A 17.5 kg battery lies lengthwise in the tail of a small cart and slides out to the rear for service. It needs a tray.

The battery is 320 mm long and 172 mm wide. At each end of its base a ledge sticks out 10 mm. An angle clamp 25 mm wide holds each ledge down: its outer leg, 5 mm thick, stands on the tray with its outer face 25.5 mm from the battery's end. Two M5 screws per clamp, 60 mm apart, go down 16 mm from the battery's end into threads in the tray; nothing can be held from below.

The tray is welded onto two steel tubes, 30 mm wide, whose centres lie 90 mm ahead of the battery's middle and 125 mm behind it. Kerbs triple the weight to 515 N. Spray gets in from below. One per cart, 20 carts a year.

The tray is a channel of 2 mm sheet with both ends open, so the battery slides straight out. Two lips, 22 mm high, guide its sides and stiffen the floor.

Inside it is 177 mm wide. The 2.5 mm left on each side is needed because the bends start there, and the battery must lie on the flat. The length is 371 mm, to carry the clamps' outer legs.

Between the tubes' centres, 215 mm apart, 515 N gives at most 515 × 215 / 8 = 13.8 N m. With its lips the section has about 560 mm³, so the stress is 25 MPa.

A 2 mm floor is too thin for a good M5 thread. Four 6.4 mm holes take pressed-in nuts instead, which also need no spanner below. They lie clear of both tubes.

Mild steel S235 welds to the tubes and is coated with them. Laser and press brake make it without tooling.

CAD program (CadQuery, mm):

```python
"""Battery tray."""

import cadquery as cq

BATTERY = (320, 172, 200)
TRAY_T = 2
CLAMP = 25
CLAMP_HOLE = (30, 9.5)
CLINCH_D = 6.4
SIDES = (1, -1)

TRAY_HALF, TRAY_WIDE, TRAY_LIP = BATTERY[0] / 2 + 0.5 + CLAMP, BATTERY[1] / 2 + 2 * TRAY_T + 0.5, 22
TRAY_NUTS = [(a * (TRAY_HALF - CLAMP_HOLE[1]), b * CLAMP_HOLE[0]) for a in SIDES for b in SIDES]

w, t = TRAY_WIDE, TRAY_T

channel = (
    cq.Workplane("XY", origin=(0, 0, t))
    .box(2 * TRAY_HALF, 2 * (w - t), TRAY_LIP, centered=(True, True, False))
    .edges("|X and <Z")
    .fillet(t)
)
nut_holes = cq.Workplane("XY").pushPoints(TRAY_NUTS).circle(CLINCH_D / 2).extrude(t)

result = (
    cq.Workplane("XY")
    .box(2 * TRAY_HALF, 2 * w, TRAY_LIP, centered=(True, True, False))
    .edges("|X and <Z")
    .fillet(2 * t)
    .cut(channel)
    .cut(nut_holes)
)
```
